Design a plain bearing for the joints of a lever linkage that moves the gate in a vacuum valve.

It sits in a 10 mm hole through a 5 mm plate of 304 and must stay put there. A hardened steel pin, 7.95 mm in diameter, turns in it through less than a full turn. On one side a second steel plate moves past at a distance of 1 mm, and the two plates must never touch. On the other side the pin's clip stands 0.1 mm from the plate, so nothing may project there.

The worst load is 2.9 kN across the pin, when the gate blocks at full air pressure. In normal use it makes about ten slow cycles a day, and 20,000 between services.

No oil or grease is allowed: the joint works in ultra-high vacuum and is baked at 150 °C. Plan for 1,800 a year.

Two stainless parts that rub dry in vacuum tend to seize, so the bush has to keep steel off steel in two places: round the pin and between the plates. Phosphor bronze runs dry against hardened steel, and it has no zinc to evaporate during the bake.

The sleeve is 10.03 mm outside, a press fit in the 10 mm hole, and 5 mm long, so it ends level with the plate on the clip's side. A small taper at that end starts it in the hole. The bore is 8.0 mm before pressing, 0.05 mm over the pin.

A 14 mm rim, 0.6 mm thick, lies in the 1 mm gap between the plates. It leaves 0.4 mm free, and if the linkage shifts sideways the second plate meets bronze. The rim also stops the bush at its depth when pressed in.

With the rim, the bore is 5.6 mm long. The worst load gives 2,900/(8 × 5.6) = 65 MPa, and only at rest against a blocked gate. The bush is turned from bar.

CAD program (CadQuery, mm):

```python
"""Linkage bush."""

import cadquery as cq

PRESS = 0.02
LINK_T = 5
PIN_D = 8
BUSH_D = 10
BUSH_RIM = (14, 0.6)
BUSH_R = (BUSH_D + PRESS + BUSH_D / 1000) / 2
outside = [
    (BUSH_RIM[0] / 2, -BUSH_RIM[1]),
    (BUSH_RIM[0] / 2, 0),
    (BUSH_R, 0),
    (BUSH_R, LINK_T - 0.5),
    (BUSH_R - 0.2, LINK_T),
]
inside = [(PIN_D / 2, -BUSH_RIM[1]), (PIN_D / 2, LINK_T)]

body = (
    cq.Workplane("XZ")
    .polyline(outside + inside[::-1])
    .close()
    .revolve(360, (0, 0, 0), (0, 1, 0))
)

result = body
```
